When an inspection robot is lifted, its sprung wheel arms swing down. Something has to stop each arm, and it must come off so that the drive can be dropped out through the floor.

Requirements:
- The arm's nose is 16 mm wide and comes down through a slot in the floor, 30 mm wide. It must come to rest level with the floor's underside.
- It touches 7 mm behind the line of two M5 nuts in the floor, which are 70 mm apart, one at each side of the slot.
- Static load 50 N; allow 250 N for a wheel that drops off an edge.
- The floor's underside is 61 mm above the ground; keep 40 mm free.
- 200 pieces a year, used indoors.

A strip across the slot is all this needs. Screwed flat against the floor's underside, its top face is at exactly the height where the arm has to stop, so no spacer or bend is wanted. Two screws free the slot again.

The strip is 84 mm long for nuts 70 mm apart, and 24 mm wide. The nose lands 7 mm off the centre line, which leaves 5 mm of plate behind it.

The thickness comes from the shock load. With 250 N at the middle of a 70 mm span, the moment is 4,375 N mm. A section of 24 x 3 mm has 36 mm³, so the stress is 122 MPa, about half of S235's yield. At 2 mm it would be 273 MPa and the plate would bend.

It is laser-cut, tumbled to take the edges off, and zinc plated. The corners have a 6 mm radius, and the holes are 5.5 mm.

CAD program (CadQuery, mm):

```python
"""Droop plate. Under the floor; the arm's nose comes down on it."""

import cadquery as cq

CLEAR = {2: 2.4, 3: 3.4, 4: 4.5, 5: 5.5, 6: 6.6, 8: 9}
FRAME_T = 3
PLATE_W = 84
PLATE_SCREW_X = 35
DROOP_L = 24
DROOP_SCREWS = [(-PLATE_SCREW_X, 0), (PLATE_SCREW_X, 0)]

plate = (
    cq.Workplane("XY")
    .box(PLATE_W, DROOP_L, FRAME_T, centered=(True, True, False))
    .translate((0, 0, -FRAME_T))
    .edges("|Z")
    .fillet(6)
    .faces(">Z")
    .workplane(origin=(0, 0, 0))
    .pushPoints(DROOP_SCREWS)
    .hole(CLEAR[5])
)

result = plate
```
